When a tube rack is lowered onto its turntable, this part must find one hole in the rack and then drive it round. The rack's floor is 4 mm thick, with a 5.1 mm hole 27 mm from the axis that has a 0.5 mm lead-in below. A hub guides the rack first, so only its angle is left to find, by hand. The part stands on the turntable's 4 mm flange, which has a 2.6 mm hole, countersunk below, for an M2.5 x 10 screw. A jammed rack pushes sideways with up to 330 N. It gets wiped with disinfectant; 300 a year.

The hole sets the diameter: 5 mm, with 0.1 mm of play. The pin is straight for 8 mm, twice the rack floor's thickness, and then tapers over 4 mm to a 2 mm tip. The tip enters the hole's lead-in with the rack up to 2 mm out of place, and the cone turns it true as it sinks.

It is turned from acetal rod, which does not corrode and is kind to the rack's hole. A jam presses it with 330 / (5 x 3.5) = 19 MPa, well below what acetal stands.

An M2.5 thread, 7 mm deep, takes the screw from below, which reaches 6 mm into it. In a jam the screw's stress area of 3.4 mm² sees 330 / 3.4 = 97 MPa of shear. The flat foot rests on the flange and steadies the pin against tipping.

The model, in OpenSCAD:

```openscad
// Home pin.

$fn = 96;

PITCH = 0.45;  // of the M2.5 thread
LEAD = 0.3;  // lead-in on shafts and bores
HOME_D = 5;
eps = 0.01;

// Revolves a profile of (radius, z) about z.
module turned(points) {
    rotate_extrude() polygon(points);
}

// A hole up from z = 0, with the drill's point if it is blind.
module hole(d, depth, blind = false) {
    tip = blind ? d / 2 / tan(59) : 0;
    turned(concat(
        [[0, -eps], [d / 2, -eps], [d / 2, depth]],
        [[0, depth + tip]]
    ));
}

// A blind thread, drilled two pitches deeper.
module tapped(size, pitch, depth) {
    hole(size, depth);
    hole(size - pitch, depth + 2 * pitch, blind = true);
}

r = HOME_D / 2;

difference() {
    turned([[0, 0], [r - LEAD, 0], [r, LEAD], [r, 8], [1, 12], [0, 12]]);
    tapped(2.5, PITCH, 7);
}
```
